A prosthetic socket stays on by suction. This body screws into its wall, holds the air valve and comes out by hand each time the leg is put on. Heights are outward from the underside of the seat's flange.
- Seat: M24 x 1 thread from -4.4 to 0 mm, a 24.6 mm seal bore above it, rim at 2 mm; seal ring 22 x 1.5 mm.
- Skin lies at -4.4 mm.
- Poppet: 3 mm stem; head 13 mm wide and 1 mm thick on the skin side, sealing on an 8 x 1.5 mm ring; it moves 1.2 mm inward to let air out.
- Spring: 10 mm outside, 5.7 mm long as fitted.
- Button: 13.3 mm in diameter, underside at 6.6 mm; a 4.8 mm hub round the stem reaches down to 2.1 mm and ends the travel on the body.
- Sweat and fresh water. 1,000 a year.

Nearly every surface is round, so the body is turned from C360 brass, which threads cleanly and needs no coating.

The 22 mm groove between thread and flange leaves the outer ring 1.3 mm of room, a squeeze of 13 percent. The 29 mm flange stops on the seat's rim. Above it two milled flats leave a bar 16.6 mm wide for finger and thumb.

On the skin side the poppet works in a recess 16 mm wide and 2.3 mm deep. Pressed fully in, its head is still 0.1 mm inside the body's face. The inner ring sits in a pocket 1.3 mm deep.

A 13.6 mm well holds the spring and button. Four 1.3 mm holes through its floor carry the air. The pressed button nearly fills the well, so two 2 mm vents lead out through the flats. Their tops lie at 5.4 mm, level with the button's underside when it is down, so it can't cover them.

CAD program (CadQuery, mm):

```python
"""Valve body."""

import cadquery as cq

VALVE_FLANGE_D = 30
VALVE_THREAD = 24
VALVE_END = -4.4
VALVE_TOP = 7.8
POPPET_FACE = -2.1
POPPET_SEAL_FLOOR = -0.8
VALVE_WELL_FLOOR = 0.9
VALVE_GRIP_HALF, VALVE_GRIP_Z = 8.3, 3.2  # two flats leave a bar for finger and thumb

body = (
    cq.Workplane("XZ")
    .moveTo(1.55, POPPET_SEAL_FLOOR)
    .lineTo(5.6, POPPET_SEAL_FLOOR)
    .lineTo(5.6, POPPET_FACE)
    .lineTo(8, POPPET_FACE)
    .lineTo(8, VALVE_END)
    .lineTo(11.4, VALVE_END)
    .lineTo(VALVE_THREAD / 2, VALVE_END + 0.6)
    .lineTo(VALVE_THREAD / 2, 0)
    .lineTo(11, 0)
    .lineTo(11, 2)
    .lineTo(14.5, 2)
    .lineTo(14.5, 3.4)
    .radiusArc((10.5, VALVE_TOP), -5)
    .lineTo(6.8, VALVE_TOP)
    .lineTo(6.8, VALVE_WELL_FLOOR)
    .lineTo(1.55, VALVE_WELL_FLOOR)
    .close()
    .revolve(360, (0, 0, 0), (0, 1, 0))
)

grip_cuts = (
    cq.Workplane("XY", origin=(0, 0, VALVE_GRIP_Z + 5))
    .pushPoints([(0, VALVE_GRIP_HALF + 5), (0, -VALVE_GRIP_HALF - 5)])
    .box(VALVE_FLANGE_D, 10, 10)
)
air_holes = (
    cq.Workplane("XY", origin=(0, 0, VALVE_WELL_FLOOR))
    .polarArray(3.2, 0, 360, 4)
    .circle(1.3 / 2)
    .extrude(-2.5)
)
# open the well under the pressed button
vents = cq.Workplane("XZ", origin=(0, 0, 4.4)).circle(2 / 2).extrude(VALVE_GRIP_HALF, both=True)

result = body.cut(grip_cuts).cut(air_holes).cut(vents)
```
